This part draws and pushes the liquid in a 100 ml laboratory syringe, and it is also the seal: no soft ring is allowed.

It runs in a borosilicate 3.3 glass barrel. From the barrel's rear face, the bore is 34 mm in diameter and 168.5 mm deep, with a flat end, a 1.5 mm corner there and a mouth rounded to 1.5 mm. The barrel's zero line is at 166 mm, and 100 ml is 110.1 mm of travel. The barrel's rear flange is 53 mm across, and fingers must fit between it and the thumb end. When home, the plunger may stand out at most 55 mm behind the barrel.

Liquid pressure reaches 1.4 bar, which is 127 N at the thumb. Water loss past the plunger must stay under 0.25 ml in 30 s at any reading. It must pull right out for washing, stand 134 °C steam at 3 bar absolute, and weigh under 150 g. Yearly need: 6,000.

The film of liquid has to seal, so the band is lapped to its own barrel with 0.006 mm of play, at 33.994 mm. At 100 ml, 55 mm of band is still in the bore, and about 0.05 ml of water escapes in 30 s even with the plunger lying to one side.

The barrel's own glass is used, so both expand alike. A solid band would weigh 327 g. Tube with a 2 mm wall, closed and sealed on a glass lathe, brings the piece to about 110 g. The 3 mm nose sees 0.75 × 0.3 × (15/3)² = 5.6 MPa in steam, even with nothing inside to resist.

The neck drops to 28 mm so that the grinding wheel runs out. The 39 mm knob gives an edge to pull and a dished face to push. At 201.5 mm overall it stands out 33 mm when home, with 25 mm free for fingers. The reading line, 2.5 mm behind the face, meets the zero line there.

The part in OpenSCAD (millimetres):

```openscad
// Plunger, with Z running from the face of its knob to the nose; when home, the barrel's rear face is at Z = 33.

$fn = 180;

BORE_D = 34;
LINE_R = 0.8;  // the reading line's fired colour fills a shallow, round, fire-finished bed
LINE_DEPTH = 0.1;  // at the middle of its width, and the same all round
PLAY = 0.006;  // on the diameter, lapped and gauged to its barrel; the liquid film seals it
PLUNGER_D = BORE_D - PLAY;
PLUNGER_L = 201.5;
PLUNGER_WALL = 2;
NOSE_T = 3;
NOSE_R = 1.5;
INDEX_BACK = 2.5;  // the reading line, behind the face
BAND_FROM = 40;
NECK_D = 28;
NECK_TO = 37.5;
NECK_BLEND = 2;
KNOB_D = 39;
KNOB_T = 8;
KNOB_EDGE = 2.5;
SEAL_D = 15;  // the dome on the knob, inside the neck, where the tube is sealed off
SEAL_H = 4;
DISH_D = 24;  // thumb hollow under that dome
eps = 0.01;

// The arc of a radius that rounds corner p between its neighbours a and b.
function corner(a, p, b, radius) =
    let (
        u = (a - p) / norm(a - p),
        v = (b - p) / norm(b - p),
        angle = acos(u * v),
        centre = p + (u + v) / norm(u + v) * radius / sin(angle / 2),
        start = p + u * radius / tan(angle / 2) - centre,
        from = atan2(start.y, start.x),
        sweep = (180 - angle) * sign(cross(-u, v)),
        steps = ceil(abs(sweep) / 360 * $fn)
    )
    [for (i = [0 : steps]) centre + radius * [cos(from + sweep * i / steps), sin(from + sweep * i / steps)]];

// A closed outline about Z through rows [r, z], or [r, z, radius] at a rounded corner.
module half_section(rows) {
    n = len(rows);
    points = [for (row = rows) [row[0], row[1]]];
    polygon([
        for (i = [0 : n - 1])
            each len(rows[i]) == 3
                ? corner(points[(i + n - 1) % n], points[i], points[(i + 1) % n], rows[i][2])
                : [points[i]]
    ]);
}

// From the knob to the nose.
module plunger_outside() {
    band = PLUNGER_D / 2;
    end = PLUNGER_L;
    half_section([
        [0, SEAL_H], [DISH_D / 4, SEAL_H, DISH_D / 2], [DISH_D / 2, 0, DISH_D / 4],
        [KNOB_D / 2, 0, KNOB_EDGE], [KNOB_D / 2, KNOB_T, KNOB_EDGE], [NECK_D / 2, KNOB_T, NECK_BLEND],
        [NECK_D / 2, NECK_TO, NECK_BLEND], [band, BAND_FROM], [band, end, NOSE_R], [0, end]
    ]);
}

// The sealed room, from the dome on the knob to the nose.
module plunger_inside() {
    neck = NECK_D / 2 - PLUNGER_WALL;
    band = PLUNGER_D / 2 - PLUNGER_WALL;
    end = PLUNGER_L - NOSE_T;
    half_section([
        [-eps, KNOB_T + SEAL_H], [SEAL_D / 4, KNOB_T + SEAL_H, SEAL_D / 2],
        [SEAL_D / 2, KNOB_T, PLUNGER_WALL], [neck, KNOB_T, PLUNGER_WALL],
        [neck, NECK_TO + PLUNGER_WALL / 2, PLUNGER_WALL],
        [band, BAND_FROM + PLUNGER_WALL / 2, PLUNGER_WALL],
        [band, end, PLUNGER_WALL], [-eps, end]
    ]);
}

rotate_extrude()
    difference() {
        plunger_outside();
        plunger_inside();
        translate([PLUNGER_D / 2 - LINE_DEPTH + LINE_R, PLUNGER_L - INDEX_BACK])
            circle(LINE_R);
    }
```
